One cheek of a robot's forked wrist has to hold the outer ring of a 30 × 42 × 7 ball bearing that steadies the tilting wrist body. Distances run along the tilt axis from the wrist's middle. The cheek has a 58 mm bore from 41.5 to 47 mm, then a 73 mm recess out to 53 mm, with eight M3 threads on a 65 mm circle in its floor; the bearing's outer ring lies at 42 to 49 mm. A turning sleeve of 30 mm passes through and ends at 51 mm, and a 16 mm pulley hub begins at 52.5 mm. The drive in the opposite cheek already fixes the wrist along the axis, so this side must not. Radial load reaches 1.3 kN; the piece is fitted from outside, after the bearing, and 1,000 a year are needed.

Everything here is round and about one axis, so the cap is turned from 6061-T6 and drilled, in small enough numbers that no casting pays.

A 57.96 mm spigot fills the cheek's bore and centres the bearing on the tilt axis. The 42 mm seat inside it leaves a wall of 8 mm, and 1.3 kN over 42 × 7 mm is only 4.4 MPa, which aluminium bears easily.

The seat is 7.8 mm deep for a ring 7 mm wide. Those 0.8 mm let the ring float, so the bearing never fights the drive opposite for the wrist's place. The seat opens inward, because the bearing is already on its sleeve when the cap slides over it.

Behind the ring a lip of 39 mm bore keeps it from wandering out and clears the turning sleeve by 4.5 mm. The 72 mm flange is 5 mm thick and ends at 52 mm, short of the pulley.

CAD program (CadQuery, mm):

```python
"""Trunnion cap."""

import cadquery as cq

CLEAR = {3: 3.4, 4: 4.5, 5: 5.5, 6: 6.6, 8: 9, 10: 11, 12: 13.5}
FLAT_FLANGE = 72
FLAT_FLANGE_T = 5
FLAT_BODY = 58
FLAT_CIRCLE = 65
CHEEK_SEAT = 47
TRUNNION_Z = 42
TRUNNION_SEAT = 42
TRUNNION_W = 7
TRUNNION_FLOAT = 0.8  # behind the outer ring: the drive in the opposite cheek alone locates the wrist along the axis
LIP_BORE = 39
EDGE = 0.3

TRUNNION_TOP, TRUNNION_FLOOR = CHEEK_SEAT + FLAT_FLANGE_T, TRUNNION_Z + TRUNNION_W + TRUNNION_FLOAT
TRUNNION_CAP_SECTION = [
    (TRUNNION_SEAT / 2, TRUNNION_Z),
    ((FLAT_BODY - 0.04) / 2, TRUNNION_Z),
    ((FLAT_BODY - 0.04) / 2, CHEEK_SEAT),
    (FLAT_FLANGE / 2, CHEEK_SEAT),
    (FLAT_FLANGE / 2, TRUNNION_TOP),
    (LIP_BORE / 2, TRUNNION_TOP),
    (LIP_BORE / 2, TRUNNION_FLOOR),
    (TRUNNION_SEAT / 2, TRUNNION_FLOOR),
]


def outer_corner(edge):
    """The bottom rims, the flange rims and the lip's rims; the two hollow corners stay sharp."""
    return (
        edge.Center().z < TRUNNION_Z + 0.1
        or edge.radius() > FLAT_FLANGE / 2 - 0.1
        or edge.radius() < LIP_BORE / 2 + 0.1
    )


cap = (
    cq.Workplane("XZ")
    .polyline(TRUNNION_CAP_SECTION)
    .close()
    .revolve(360, (0, 0), (0, 1))
    .edges("%CIRCLE")
    .filter(outer_corner)
    .chamfer(EDGE)
)

# screw holes
cap = (
    cap.faces(">Z")
    .workplane(origin=(0, 0, TRUNNION_TOP))
    .polarArray(FLAT_CIRCLE / 2, 22.5, 360, 8)
    .hole(CLEAR[3], FLAT_FLANGE_T + 1)
)

result = cap
```
